- Ties a spinning scanner to a sensor shelf so that their angle never changes, and hangs both from a drone's payload mount.
- Datum: scanner axis at its flat rear face; x sideways, z up.
- Scanner, in front: 0.57 kg, centre of mass 41 mm ahead. Four M3 threads on a 76 mm circle at 45°; 4 mm dowel seats at x = ±38, z = 0. Its face must lie flat.
- Shelf, behind: M3 threads at x = ±26.5, z = -3.5 and -12.5; 4 mm dowels at x = ±15, z = -9.25.
- Mount, above: a 3 mm floor with its underside at z = 60; two M3 screws come down at x = ±12, 3 mm behind the datum.
- A housing of 98 mm inside diameter surrounds it. A slot in its top, 38.8 mm wide and reaching 6.3 mm behind the datum, leaves the way up to the mount.
- The scanner's 3 mm cable passes at x = 6, z = 33.
- Landings at 3 g. 100 a year.

Angle matters more than strength here. At 3 g the scanner bends the plate by 0.57 x 29.4 x 0.041 = 0.69 N m. At the narrowest section, 32 mm of metal beside the top window and 6 mm thick, that is about 4 MPa.

Six millimetres also leaves room for M3 threads in the top edge, 8 mm deep, and gives each dowel a 6 mm press fit. A plate flat on both faces suits laser-cut 6061-T6: the laser cuts the outline and windows, and all holes through the plate follow in one jig, so both dowel pairs share one setting. The two threads in the top edge take a second.

The outline is a 97 mm disc, which clears the housing by 0.5 mm, with a tab rising to the mount. The shelf's screws enter from the scanner's side, so they are countersunk to leave its face flat. Of four 20 mm windows, the top one passes the scanner's cable.

CAD program (CadQuery, mm):

```python
"""Lidar backplate. The origin is on the scanner's axis, 23 mm behind its rear face; the scanner lies toward -y."""

import cadquery as cq

SIDES = (1, -1)
PITCH = {2: 0.4, 2.5: 0.45, 3: 0.5, 4: 0.7, 6: 1}
CLEAR = {2: 2.4, 2.5: 2.9, 3: 3.4, 4: 4.5}
SINK = 2.24                               # head of ISO 10642 over its thread
DOWEL_D = 4
DOWEL_PRESS = 0.02
LIDAR_REAR = -23
LIDAR_CIRCLE = 76
HOUSING_D = 102
HOUSING_WALL = 2
BACKPLATE_T, BACKPLATE_TAB, BACKPLATE_SCREW_X, BACKPLATE_WINDOW_D = 6, 19, 12, 20
BACKPLATE_WINDOWS = [(-13, 12), (13, 12), (0, -32), (0, 35)]
SHELF_T = 2.5
SHELF_HALF = 30
SHELF_H = 16
SHELF_CORNER = (7, 10)
SHELF_SCREW_ZS = (-3.5, -12.5)
SHELF_DOWEL_X = 15
PYLON_Z = 60

BACKPLATE_REAR = LIDAR_REAR + BACKPLATE_T
BACKPLATE_SCREWS = [(s * BACKPLATE_SCREW_X, 0) for s in SIDES]
SHELF_SCREW_X, SHELF_MID = SHELF_HALF - SHELF_CORNER[0] / 2, -(SHELF_H + SHELF_T) / 2
SHELF_SCREWS = [(s * SHELF_SCREW_X, z) for s in SIDES for z in SHELF_SCREW_ZS]
LIDAR_DOWELS = [(s * LIDAR_CIRCLE / 2, 0) for s in SIDES]
SHELF_DOWELS = [(s * SHELF_DOWEL_X, SHELF_MID) for s in SIDES]


def tapped(body, places, d, depth):
    """A blind thread from the workplane, with the tap drill's run-on."""
    return (
        body.pushPoints(places).hole(d, depth)
        .pushPoints(places).hole(d - PITCH[d], depth + 2 * PITCH[d])
    )


def make_lidar_backplate():
    """The scanner is dowelled to its front, and the shelf with camera and inertial unit to its back."""
    rear = cq.Workplane("XZ", origin=(0, BACKPLATE_REAR, 0))
    front = cq.Workplane("XZ", origin=(0, LIDAR_REAR, 0))
    top = cq.Workplane("XY", origin=(0, LIDAR_REAR + BACKPLATE_T / 2, PYLON_Z))

    tab = rear.center(0, PYLON_Z / 2).rect(2 * BACKPLATE_TAB, PYLON_Z).extrude(BACKPLATE_T)
    # the corners where the tab leaves the disc
    corners = cq.selectors.BoxSelector(
        (-BACKPLATE_TAB - 1, LIDAR_REAR - 1, PYLON_Z - 20),
        (BACKPLATE_TAB + 1, BACKPLATE_REAR + 1, PYLON_Z - 1),
    )
    body = (
        rear.circle(HOUSING_D / 2 - HOUSING_WALL - 0.5).extrude(BACKPLATE_T)
        .union(tab)
        .edges("|Y").edges(corners).fillet(5)
    )
    body = (
        body.copyWorkplane(front)
        .pushPoints(BACKPLATE_WINDOWS).hole(BACKPLATE_WINDOW_D)
        .polarArray(LIDAR_CIRCLE / 2, 45, 360, 4).hole(CLEAR[3])
        .pushPoints(SHELF_SCREWS).cskHole(CLEAR[3], SINK * 3 + 0.1, 90)
        .pushPoints(LIDAR_DOWELS + SHELF_DOWELS).hole(DOWEL_D - DOWEL_PRESS)
    )
    return tapped(body.copyWorkplane(top), BACKPLATE_SCREWS, 3, 8)


result = make_lidar_backplate()
```
